Two hinged blades turn on the pins of a drone's rotor hub. This part keeps them on. Sizes in mm from the rotor's axis, with z 0 at the top of the hub's centre post.
- The post is 4.4 across, with a pilot hole for a 1.4 screw whose head is 2.7 across and 1.16 high.
- The pins stand at x ±7. They are 3 thick up to z 0, then have tips 2 thick and 1 high.
- The blades' eyes, 6.6 across, end at z -0.1 and must swing freely 110° each way from straight out.
- Each blade has a ridge 7 wide that starts 5.3 from its pin and rises to z 0.5.
- Each blade lifts with about 0.2 N. The rotor turns at up to 8,450 rpm, so the part must not unbalance it.
- When the drone is folded, its body passes at z 2.4.
- A parent must be able to take it off.
- 800,000 a year.

The blades' ridges limit the width. At 110° of swing the near corner of a ridge is 5.3 sin 110° − 3.5 cos 70° = 3.8 mm from the hub's centre line. A strip 7.4 mm wide with round ends about the pins just clears it, and it still covers the eyes.

The blades lift lightly, so a moulded ABS plate with one central screw is enough, and that screw is all a parent has to undo. The plate is 1.5 mm thick round its edge, and its panel is sunk by 0.5. That leaves a rim, a spine and rings round the three holes as stiffening. The counterbore is also 0.5 deep, and the screw's head ends at z 2.2, under the folded body.

Two 2.1 mm holes take the pins' tips and stop the cap from turning. It is symmetrical about the axis, for balance.

CAD program (CadQuery, mm):

```python
"""Hub cap. Its underside, at z 0 in the brief, is at z 12.2 here."""

import cadquery as cq

CLEAR_D = 1.7
WELL_D = 3.1
PIN_R, HUB_W = 7, 7.4
CAP_Z = 12.2
CAP_T = 1.0
CAP_RELIEF = 0.5
PIN_TIP_D = 2


def both(x, y):
    return [(x, y), (-x, y)]


PINS = both(PIN_R, 0)
HUB_SEAT_Z = CAP_Z + CAP_T  # the centre screw's head bears here

cap = (
    cq.Workplane("XY", origin=(0, 0, CAP_Z))
    .slot2D(2 * PIN_R + HUB_W, HUB_W)
    .extrude(CAP_T + CAP_RELIEF)
    .faces(">Z")
    .edges()
    .fillet(0.3)
)

# sunk panel, which leaves a rim, three rings and a spine
panel = (
    cq.Sketch()
    .slot(2 * PIN_R, HUB_W - 1.9)
    .circle(2.5, mode="s")
    .push(PINS)
    .circle(2, mode="s")
    .rect(0.95, HUB_W, mode="s")
    .reset()
    .rect(2 * PIN_R + HUB_W, 0.95, mode="s")
)
cap = cap.cut(
    cq.Workplane("XY", origin=(0, 0, HUB_SEAT_Z)).placeSketch(panel).extrude(CAP_RELIEF)
)

cap = (
    cap.faces(">Z")
    .workplane(origin=(0, 0, 0))
    .cboreHole(CLEAR_D, WELL_D, CAP_RELIEF)
    .pushPoints(PINS)
    .hole(PIN_TIP_D + 0.1)
)

result = cap
```
